In a fan's sweep gearbox this upright spindle takes up to 30 N mm from a worm wheel and drives a crank gear, until the user pulls it up to stop the sweep. Heights count from the wheel's mid-plane. The wheel's hub, ±2.5 mm, has an 8 mm bore with grooves for two sprung 3 mm balls, which the spindle carries at +1 mm. Pulled up, the balls must rest above +6.2 mm, in a fixed lid whose bore is 8 mm at its narrowest, below that height. Below, a fixed 2.5 mm pin reaches from a boss at -17 mm up to -4 mm. The crank gear has 60 acetal teeth of module 0.6 with a profile shift of -0.4, lies from -13.5 to -9.5 mm, and its axis is 21 mm away; it must stay in mesh. A pull knob sits on the tip at +17 mm, keyed by a 4 mm deep socket with two flats and held by a 2.9 mm screw. 40,000 a year, in grease.

At 21 mm from a 60-tooth gear, a pinion of 10 gives 6 to 1. So few teeth would be undercut, and a profile shift of 0.4 all but prevents that.

The balls have to rise from +1 to above +6.2 mm, so the lift is 5.5. A 10 mm collar under the wheel ends it. The teeth are 7.8 mm long, and 2 mm of them still mesh at the top.

The journal is 7.88 mm thick for the 8 mm bores. A 3.1 mm cross hole holds the balls with their spring between them. From below, a 2.6 mm bore runs 13.5 mm up the fixed pin, and 7.5 mm stay on it when pulled. The tip has two flats for the knob and a pilot for its screw.

PA6 runs well against acetal teeth. The mould parts along the spindle, so the journal needs no draft; slides form the teeth and both end bores.

The model, in CadQuery:

```python
"""Pinion spindle. z from the worm wheel's mid-plane. The flats on its tip key the knob"""

from math import acos, cos, pi, radians, sin, tan
import cadquery as cq

PILOT_D = 2.3
SPUR_MODULE = 0.6
PINION_TEETH = 10
PINION_SHIFT = 0.4
WHEEL_HALF = 2.5
SPINDLE_D, JOURNAL_PLAY, PINION_LOW, SPINDLE_TOP, SPINDLE_KEY, PULL = 8, 0.12, -17, 21, (6.6, 5.2, 4), 5.5
SPINDLE_COLLAR = (10, 1.2)  # it stops the pull under the wheel
PINION_TOP = -WHEEL_HALF - PULL - SPINDLE_COLLAR[1]
BALL_D = 3
BALL_Z = 1
DOWEL_D, DOWEL_L, DOWEL_Z = 2.5, 18, -22


def level(z):
    """The plane z; it looks up."""
    return cq.Workplane("XY", origin=(0, 0, z))


def slope(angle):
    return tan(radians(angle))


def teeth(plane, count, module, shift=0.0, backlash=0.1, addendum=1.0):
    """Involute teeth of 20 degrees; one points along x."""
    pitch = module * count / 2
    base, tip, root = pitch * cos(radians(20)), pitch + module * (addendum + shift), pitch - module * (1.25 - shift)
    foot = max(base, root)

    def involute(r):
        a = acos(min(base / r, 1))
        return tan(a) - a

    def half(r):
        thickness = module * (pi / 2 + 2 * shift * slope(20)) - backlash
        return thickness / (2 * pitch) + involute(pitch) - involute(r)

    def flank(r, side, k):
        angle = 2 * pi * k / count + side * half(r)
        return r * cos(angle), r * sin(angle)

    outline = plane.moveTo(*flank(root, -1, 0))
    for k in range(count):
        if k > 0:
            outline = outline.lineTo(*flank(root, -1, k))
        if root < foot:
            outline = outline.lineTo(*flank(foot, -1, k))
        outline = (
            outline.threePointArc(flank((foot + tip) / 2, -1, k), flank(tip, -1, k))
            .lineTo(*flank(tip, 1, k))
            .threePointArc(flank((foot + tip) / 2, 1, k), flank(foot, 1, k))
        )
        if root < foot:
            outline = outline.lineTo(*flank(root, 1, k))
    return outline.close()


def pilot(z, depth, d=PILOT_D):
    """Cored hole for a thread-forming screw, down from z, of that size half way along the screw."""
    r = (d + 0.1) / 2
    return cq.Solid.makeCone(r, r - depth * slope(0.55), depth, cq.Vector(0, 0, z), cq.Vector(0, 0, -1))


(collar_d, collar_t), (key_d, flats, key_l), d = SPINDLE_COLLAR, SPINDLE_KEY, SPINDLE_D - JOURNAL_PLAY
key_z = SPINDLE_TOP - key_l - 0.2

key = (
    level(key_z)
    .circle(key_d / 2)
    .extrude(SPINDLE_TOP - key_z)
    .intersect(level(key_z).rect(flats, 2 * key_d).extrude(SPINDLE_TOP - key_z))
)

spindle = (
    teeth(level(PINION_LOW), PINION_TEETH, SPUR_MODULE, PINION_SHIFT, 0.02)
    .extrude(PINION_TOP - PINION_LOW)
    .union(level(PINION_TOP).circle(collar_d / 2).extrude(collar_t))
    .union(level(PINION_TOP).circle(d / 2).extrude(key_z - PINION_TOP))
    .faces(">Z")
    .edges()
    .chamfer(0.4)
    .union(key)
    .faces(">Z")
    .edges()
    .chamfer(0.3)
    .cut(level(PINION_LOW).circle((DOWEL_D + 0.1) / 2).extrude(DOWEL_Z + DOWEL_L + 0.5 - PINION_LOW))
    .cut(cq.Workplane(obj=pilot(SPINDLE_TOP, 13)))
    .cut(cq.Workplane("YZ").center(0, BALL_Z).circle((BALL_D + 0.1) / 2).extrude(SPINDLE_D, both=True))
)

result = spindle
```
